- 900 pieces a year, for a buoy in fresh water.
- The part ties the inner side of a solar panel down to the deck.
- Datum: the top of an M5 threaded insert in the deck; x points outward, under the panel.
- The insert may stray 2 mm either way along x. A hexagonal post, 8 mm across flats, screws into it from above and clamps the part.
- The panel's underside lies at z = 16.5, with an M4 thread at x = 35 that faces down. The part is screwed to the panel before the panel is laid in place.
- The deck's channel is 15 mm wide at z = 0.
- Load: 36 N upward from the panel, in knocks. The frame keeps its end of the part level.

Two level faces 16.5 mm apart, one clamped from above and one screwed from below, make a Z. I laser cut it from 2 mm stainless 304 and fold it twice.

It is 13 mm wide, which leaves 1 mm each side in the channel. The foot has a slot of 9.5 × 5.5 mm along x, so an M5 thread can stray 2.2 mm either way. The tip has a plain 4.5 mm hole, because the panel's thread is accurately placed.

The riser stands 19 mm out, clear of the post and the slot.

The frame holds the tip level, so each end sees half the moment. It is worst when the insert strays 2 mm inward, and the post's edge stands only 2 mm outward of the slot's middle: 36 N × 33 mm / 2 = 590 N mm. Beside the slot 7.5 mm of width remains there, or 5 mm³, which gives some 120 MPa. 304 yields at about 210 MPa, so it holds.

CAD program (CadQuery, mm):

```python
"""Panel tab. Ties the frame's inner side down."""

import cadquery as cq

BOTTOM = 0  # the buoy's flat bottom: the deck's heights count from here, the part's own from BRACKET_Z
DECK = BOTTOM + 230
POCKET_Z = DECK - 38
PAD_Z = DECK - 20
INSERT_COLLAR = 1.5
BRACKET_T, BRACKET_Z, SHEET_CORNER = 2, POCKET_Z + INSERT_COLLAR, 2
BRACKET_SLOT = (9.5, 5.5)  # for M5, and the hull's 1 % of scatter
TAB_W = 13
TAB_HEEL = 9
TAB_RISER = 19
TAB_TIP = 43
TAB_BOLT = 35

TAB_H = PAD_Z - BRACKET_Z

t, x = BRACKET_T, TAB_RISER

# Sheet of thickness t, inside bend radius t
tab = (
    cq.Workplane("XZ")
    .moveTo(-TAB_HEEL, 0)
    .lineTo(x - t, 0)
    .tangentArcPoint((2 * t, 2 * t))
    .lineTo(x + t, TAB_H - 2 * t)
    .tangentArcPoint((t, t))
    .lineTo(TAB_TIP, TAB_H - t)
    .lineTo(TAB_TIP, TAB_H)
    .lineTo(x + 2 * t, TAB_H)
    .tangentArcPoint((-2 * t, -2 * t))
    .lineTo(x, 2 * t)
    .tangentArcPoint((-t, -t))
    .lineTo(-TAB_HEEL, t)
    .close()
    .extrude(TAB_W / 2, both=True)
)

# Rounded corners at the heel and the tip
tab = tab.edges("|Z and (<X or >X)").fillet(SHEET_CORNER)

# Slot in the heel, bolt hole in the tip
result = (
    tab.faces(">Z")
    .workplane(origin=(0, 0, 0))
    .slot2D(*BRACKET_SLOT)
    .moveTo(TAB_BOLT, 0)
    .circle(2.25)
    .cutThruAll()
)
```
